This part hangs a piezo scanner under the front of a microscope's vertical carriage. Take the carriage's front face as datum for depth, and the scanner's top face for height. The scanner is 26 mm wide and reaches from 25.5 to 69.5 mm in front of the carriage. It has M3 threads at x = ±9, 34 mm out, and is earthed through its case. Three 2 mm leads are soldered to its top at x = 0, 29, 34 and 39 mm out, and must leave towards the left. The carriage has M4 threads at x = ±21, 23 mm up; the head must come off from the front. Further carriage screws, which need a driver, begin 47 mm up. A removable cover will close the top. The scanner weighs 60 g. Ten a year, at 20 °C.

The body is a block with a room inside, milled from aluminium. Nickel plating keeps its faces conductive, so the scanner's earth reaches the carriage screws; anodising would insulate them.

It is 54 mm wide, 52 mm deep and 44 mm high, and so ends below the carriage's other screws. The lower flanks taper to a chin 32 mm wide, 3 mm more than the scanner at each side.

The room is 34 x 32 mm with a 14 mm floor. Two M3 x 20 screws pass the floor and enter the scanner by 6 mm. The leads rise through three 3.4 mm holes and leave through three more in the left wall, 30 mm up.

Two M4 screws run through the full depth from the front. Their heads lie in pockets 4 mm deep, flush with the face. An M3 thread in the front wall, 39 mm up, locks the cover.

The model, in OpenSCAD:

```openscad
// Probe body.

$fn = 96;
eps = 0.01;

CLEAR = [[3, 3.4], [4, 4.5]];
PROBE_W = 54;
PROBE_D = 52;
PROBE_T = 44;
PROBE_CHIN = 32;
PROBE_TAPER = 16;
PROBE_CHEEK = [15, 30, 4];
PROBE_SCREWS = [[-21, 23], [21, 23]];  // the head comes off from the front
PROBE_ROOM = [34, 32, 5.5];
PROBE_ROOM_Y = -28;
PROBE_FLOOR = 14;
HOOD_SCREW_Z = 39;
SCANNER_SCREWS = [[-9, -34], [9, -34]];
LEAD_YS = [-39, -34, -29];
LEAD_Z = 30;

// An outline from its right half.
function mirrored(half) =
    concat(half, [for (i = [len(half) - 1 : -1 : 0]) [-half[i].x, half[i].y]]);

module rounded_rectangle(w, h, r) {
    offset(r = r) offset(delta = -r) square([w, h], center = true);
}

// Holes down from the XY plane.
module drilled(points, d, depth) {
    for (p = points)
        translate([p.x, p.y, -depth - eps])
            cylinder(d = d, h = depth + 2 * eps);
}

module probe_cheeks() {
    height = PROBE_CHEEK[1];
    for (x = [-PROBE_W / 2, PROBE_W / 2])
        translate([x, (height - 8) / 2])
            rounded_rectangle(PROBE_W - 2 * PROBE_CHEEK[0], height + 8, 5.5);
}

module front() {
    translate([0, -PROBE_D, 0]) rotate([90, 0, 0]) children();
}

difference() {
    rotate([90, 0, 0])
        linear_extrude(PROBE_D)
            polygon(mirrored([
                [PROBE_CHIN / 2, 0],
                [PROBE_W / 2, PROBE_TAPER],
                [PROBE_W / 2, PROBE_T]
            ]));

    front()
        translate([0, 0, -PROBE_CHEEK[2]])
            linear_extrude(PROBE_CHEEK[2] + eps)
                probe_cheeks();

    translate([0, PROBE_ROOM_Y, PROBE_FLOOR])
        linear_extrude(PROBE_T)
            rounded_rectangle(PROBE_ROOM[0], PROBE_ROOM[1], PROBE_ROOM[2]);

    translate([0, 0, PROBE_FLOOR])
        drilled(concat(SCANNER_SCREWS, [for (y = LEAD_YS) [0, y]]), lookup(3, CLEAR), PROBE_FLOOR);
    rotate([90, 0, 90])
        drilled([for (y = LEAD_YS) [y, LEAD_Z]], lookup(3, CLEAR), PROBE_W);
    front() drilled([[0, HOOD_SCREW_Z]], 3, PROBE_D / 2);
    front() drilled(PROBE_SCREWS, lookup(4, CLEAR), PROBE_D);
}
```
